- Closes the gear case of a robot vacuum's left wheel arm and links the arm to spring, stops and drop switch.
- Datum: arm pivot; x rearward, y up, z outward from the case's floor; mm, arm raised.
- Case rim at z 12.8, round three centres: (0, 0) radius 14.3; (13, −7.5) radius 15.9; axle (52.8, −0.1) radius 20.1. Screws, 2.2: (−7.6, −13.1), (20, 17.2), (73.4, −0.1).
- Gear pins, 2 × 14, end at z 14.9: (13, −7.5), (31.6, −4.1). Axle stub: 6 across, z 12.2 to 14.8.
- Pivot pin, 4 × 10, turns in a wall from z 17.5 to 21.5.
- Spring pulls 10.7 N rearward at y 27.2, z 13.8.
- Arm drops 28°. There a slot's end, 9.6 behind the pivot and 22.9 above it, must stop it, and a switch plunger (tip 8.5 behind, 32 above, z 6) must be pressed 0.8 to 2.1.
- Upper stop: flat, 20.1 above the axle; 300 N, shared with the case.
- 30,000 a year.

Bearings, a spring anchor and a stop in one flat part call for a stiff material, so this is a moulding in glass-filled nylon, 2 mm thick. Its edge follows the case to within 0.13 mm, so under load both bear on the upper stop.

Blind holes under small bosses take the free ends of the gear pins and shut them in. They reach z 15.4, 0.5 mm past the pins. The stub runs in a 6.2 mm hole. The pivot pin is pressed 5.75 mm deep into a boss that ends 0.25 mm short of the wall.

A horn 7.5 mm wide leans 14° forward of upright. The spring hooks in at 28 mm from the pivot. At the horn's root that gives about 10.7 × 13.7 = 147 N·mm on 18.8 mm³, or 8 MPa. At full drop the horn's rear edge meets the slot's end. A finger at 33 mm reaches inward to z 4 and presses the plunger 1.5 mm, well past its trip point and short of its end.

CAD program (build123d, mm):

```python
"""Left arm lid."""

import math
from functools import cache
from build123d import *

DRAFT = 0.6  # degrees, on the finger and the taller bosses
WALL = 2
PLAY = 0.25  # between mouldings that move or only meet
PIN_GRIP = 0.012
LEAD = 0.4  # lead-in chamfers
SCREW, SMALL_SCREW = 2.9, 2.2  # ISO 1478 tapping threads
CLEAR = {SCREW: 3.2, SMALL_SCREW: 2.4}
BOSS = {SCREW: 6.2, SMALL_SCREW: 5}
MOTOR_PINION, FIRST_WHEEL = (0.5, 10, 0.4), (0.5, 50, -0.4)
SECOND_PINION, SECOND_WHEEL = (0.6, 14, 0.2), (0.6, 49, -0.2)
THIRD_PINION, AXLE_WHEEL = (0.8, 12, 0.3), (0.8, 42, -0.3)
GEAR_HIGH = 12.2
LID_Z = 12.8
LID_TOP = LID_Z + WALL
GEAR_PIN = 2
GEAR_PIN_L = 14
GEAR_PIN_Z = 0.9
PIN_ROOM_Z = GEAR_PIN_Z + GEAR_PIN_L + 0.5  # the lid's blind hole takes the longest ISO 2338 pin
PIN_CAP_D, PIN_CAP_Z = GEAR_PIN + 2.4, PIN_ROOM_Z + GEAR_PIN_Z  # the lid's boss round that hole
EAR = WALL + 0.5  # from a case's inside to its screws
STUB_D = 6


def sin(angle):
    return math.sin(math.radians(angle))


def cos(angle):
    return math.cos(math.radians(angle))


def tan(angle):
    return math.tan(math.radians(angle))


def polar(length, angle, start=(0, 0)):
    return start[0] + length * cos(angle), start[1] + length * sin(angle)


def centres(pinion, wheel):
    return pinion[0] * (pinion[1] + wheel[1]) / 2


CASE_X = 121.5
FIRST_LINE = -30
SECOND_LINE = 10.5
FIRST_AT = polar(centres(MOTOR_PINION, FIRST_WHEEL), FIRST_LINE)
SECOND_AT = polar(centres(SECOND_PINION, SECOND_WHEEL), SECOND_LINE, FIRST_AT)
AXLE_AT = polar(centres(THIRD_PINION, AXLE_WHEEL), SECOND_LINE, SECOND_AT)
MOTOR_LOBE, FIRST_LOBE, AXLE_LOBE = 12.3, 13.9, 18.1  # inside the case
ARM_EARS = [polar(MOTOR_LOBE + EAR + 0.3, 240), (20, 17.2), polar(AXLE_LOBE + EAR, 0, AXLE_AT)]
PIVOT_PIN = 4
PIVOT_PIN_Z = 11.5
HORN_ANGLE, HORN_W, HORN_EYE, HORN_TIP, FINGER_D = 104, 7.5, 28, 33, 4
WELL_OUT = 139
SWITCH_X = 127.5


def discs(d, *places):
    with BuildSketch() as s:
        with Locations(*places or [(0, 0)]):
            Circle(d / 2)
    return s.sketch


def outline(*points):
    anticlockwise = sum(a[0] * b[1] - a[1] * b[0] for a, b in zip(points, points[1:] + points[:1])) > 0
    with BuildSketch() as s:
        Polygon(*(points if anticlockwise else points[::-1]), align=None)
    return s.sketch


def belt(*circles):
    """The outline of a band laid anticlockwise round circles (place, radius)."""
    pairs = list(zip(circles, circles[1:] + circles[:1]))
    normals = [math.degrees(math.atan2(b[1] - a[1], b[0] - a[0]) - math.acos((ra - rb) / math.dist(a, b))) for (a, ra), (b, rb) in pairs]
    with BuildSketch() as s:
        with BuildLine():
            for ((a, ra), (b, rb)), before, after in zip(pairs, normals[-1:] + normals, normals):
                ThreePointArc(polar(ra, before, a), polar(ra, before + (after - before) % 360 / 2, a), polar(ra, after, a))
                Line(polar(ra, after, a), polar(rb, after, b))
        make_face()
    return s.sketch


CUT = Mode.SUBTRACT


def pad(sketch, z0, z1, draft=DRAFT, mode=Mode.ADD):
    """Extrudes a sketch from z0 to z1; it narrows toward z1."""
    way = math.copysign(1, z1 - z0)
    solids = extrude(sketch, abs(z1 - z0), dir=(0, 0, way), mode=Mode.PRIVATE).solids()
    if draft:
        solids = [s.draft([f for f in s.faces() if abs(f.normal_at().Z) < 0.5], Plane((0, 0, 0), z_dir=(0, 0, way)), draft) for s in solids]
    add([s.moved(Pos(0, 0, z0)) for s in solids], mode=mode)


def pocket(sketch, z0, z1, draft=DRAFT):
    pad(sketch, z0, z1, draft, CUT)


def turned(*profile, mode=Mode.ADD):
    """Revolves a profile of (radius, z) about Z."""
    add(revolve(outline(*profile).moved(Rot(90, 0, 0)), Axis.Z, mode=Mode.PRIVATE), mode=mode)


def peg(d, z0, z1, draft=DRAFT, lead=0.0, mode=Mode.ADD):
    """A round boss, d across at z0, with a lead-in at its tip."""
    r, way = d / 2 - abs(z1 - z0) * tan(draft), math.copysign(1, z1 - z0)
    turned((0, z0), (d / 2, z0), *([(r, z1 - way * lead), (r - lead, z1)] if lead else [(r, z1)]), (0, z1), mode=mode)


def bore(d, z0, z1, draft=0.0, lead=LEAD):
    """A hole from its mouth at z0 to z1."""
    r, way = d / 2 - abs(z1 - z0) * tan(draft), math.copysign(1, z1 - z0)
    turned((0, z0), *([(d / 2 + lead, z0), (d / 2, z0 + way * lead)] if lead else [(d / 2, z0)]), (r, z1), (0, z1), mode=CUT)


def case_lid(lobes, ears, pins):
    pad(lobes(WALL) + discs(BOSS[SMALL_SCREW], *ears), LID_Z, LID_TOP, 0)
    pocket(discs(CLEAR[SMALL_SCREW], *ears), LID_Z, LID_TOP, 0)
    with Locations(*pins):
        peg(PIN_CAP_D, GEAR_HIGH + 0.2, LID_Z, 0)
        peg(PIN_CAP_D, LID_TOP, PIN_CAP_Z, lead=LEAD)
        bore(GEAR_PIN + 0.02, GEAR_HIGH + 0.2, PIN_ROOM_Z, lead=0.3)


def stub_bearing(place):
    with Locations(place):
        peg(STUB_D + 3, GEAR_HIGH + 0.2, LID_Z, 0)
        bore(STUB_D + 0.2, GEAR_HIGH + 0.2, LID_TOP)


def arm_lobes(more):
    return belt(((0, 0), MOTOR_LOBE + more), (FIRST_AT, FIRST_LOBE + more), (AXLE_AT, AXLE_LOBE + more))


@cache
def make_left_arm_lid():
    """With the horn that takes the spring, meets the stop and presses the drop switch"""
    with BuildPart() as p:
        case_lid(arm_lobes, ARM_EARS, [FIRST_AT, SECOND_AT])
        stub_bearing(AXLE_AT)
        pad(belt((polar(MOTOR_LOBE - 2, HORN_ANGLE), HORN_W / 2), (polar(HORN_TIP, HORN_ANGLE), HORN_W / 2)), LID_Z, LID_TOP, 0)
        pocket(discs(2, polar(HORN_EYE, HORN_ANGLE)), LID_Z, LID_TOP, 0)
        with Locations(polar(HORN_TIP, HORN_ANGLE)):
            peg(FINGER_D + 0.15, LID_Z, SWITCH_X - 2 - CASE_X, lead=LEAD)
        peg(PIVOT_PIN + 4, LID_Z, PIVOT_PIN_Z - 1.2)
        peg(PIVOT_PIN + 4, LID_TOP, WELL_OUT - PLAY - CASE_X)
        bore(PIVOT_PIN - 2 * PIN_GRIP, WELL_OUT - PLAY - CASE_X, PIVOT_PIN_Z)
    return p.part


result = make_left_arm_lid()
```
